Six airless spray guns stand side by side on one aluminium bar in a wall-painting robot, 290 mm apart, and each needs a holder; that makes 120 a year. The gun is a plain cylinder 40 mm in diameter, lying level and square to the bar, with its axis 28 mm above the bar's top. The bar is a box section 80 mm wide and 40 mm high with 4 mm walls. A cabinet's underside lies 52 mm above the gun's axis. A fitter reaches in only from the front, the side away from the wall, and must be able to draw a gun out that way without disturbing its neighbours or the holder. The gun weighs about 0.7 kg and spraying pushes it back with about 1 N. Paint and solvent get everywhere.

The loads are tiny, so access decides the shape. I use a slit collar, milled from 6061 bar, with a 40 mm bore: loosen one screw and the gun slides out to the front while the collar keeps its place.

The collar is 54 mm wide and 24 mm long. It rests on the bar's top edge, and a 9 mm thick leg reaches 36 mm down the bar's front. Two M5 screws, 34 mm apart, go through the leg at the bar's mid-height, where a driver comes straight in. Screws from above would be hidden by the cabinet.

The 2 mm slit is at the top. An M6 pinch screw crosses it 28 mm above the gun's axis and lies along the bar, so it is turned from the open space between guns. The collar ends 36 mm above the axis, 16 mm below the cabinet. Seat and bore are cut in one set-up, which keeps the guns parallel.

The part in CadQuery (millimetres):

```python
"""Gun clamp. A slit collar that stands on the bar, with a leg down the bar's front. The gun's axis is z; all its screws lie level, clear of the cabinets above."""

import cadquery as cq

CLEAR = {3: 3.4, 4: 4.5, 5: 5.5, 6: 6.6, 8: 9, 10: 11, 12: 13}
GUN_D = 40
BAR_H = 40
CLAMP_W, CLAMP_H, CLAMP_TOP, CLAMP_T, CLAMP_LEG, CLAMP_GAP, CLAMP_REACH, CLAMP_PITCH = 54, 28, 36, 24, (36, 9), 2, 28, 34

CLAMP_HOLES = [(k * CLAMP_PITCH / 2, -CLAMP_H - BAR_H / 2) for k in (-1, 1)]

drop, leg = CLAMP_LEG
collar = cq.Workplane("XY", origin=(0, -CLAMP_H, -CLAMP_T)).box(
    CLAMP_W, CLAMP_TOP + CLAMP_H, CLAMP_T, centered=(True, False, False)
)
front = cq.Workplane("XY", origin=(0, -CLAMP_H - drop, -leg)).box(
    CLAMP_W, CLAMP_TOP + CLAMP_H + drop, leg, centered=(True, False, False)
)
slit = cq.Workplane("XY", origin=(0, 0, -CLAMP_T)).box(
    CLAMP_GAP, CLAMP_TOP, CLAMP_T, centered=(True, False, False)
)

clamp = (
    collar.union(front)
    .cut(slit)
    .copyWorkplane(cq.Workplane("XY"))
    .pushPoints([(0, 0)])
    .hole(GUN_D)
    .copyWorkplane(cq.Workplane("XY"))
    .pushPoints(CLAMP_HOLES)
    .hole(CLEAR[5])
    .copyWorkplane(cq.Workplane("YZ", origin=(CLAMP_W / 2, 0, 0)))
    .pushPoints([(CLAMP_REACH, -CLAMP_T / 2)])
    .cboreHole(6, CLEAR[6], CLAMP_W / 2)
)

result = clamp
```
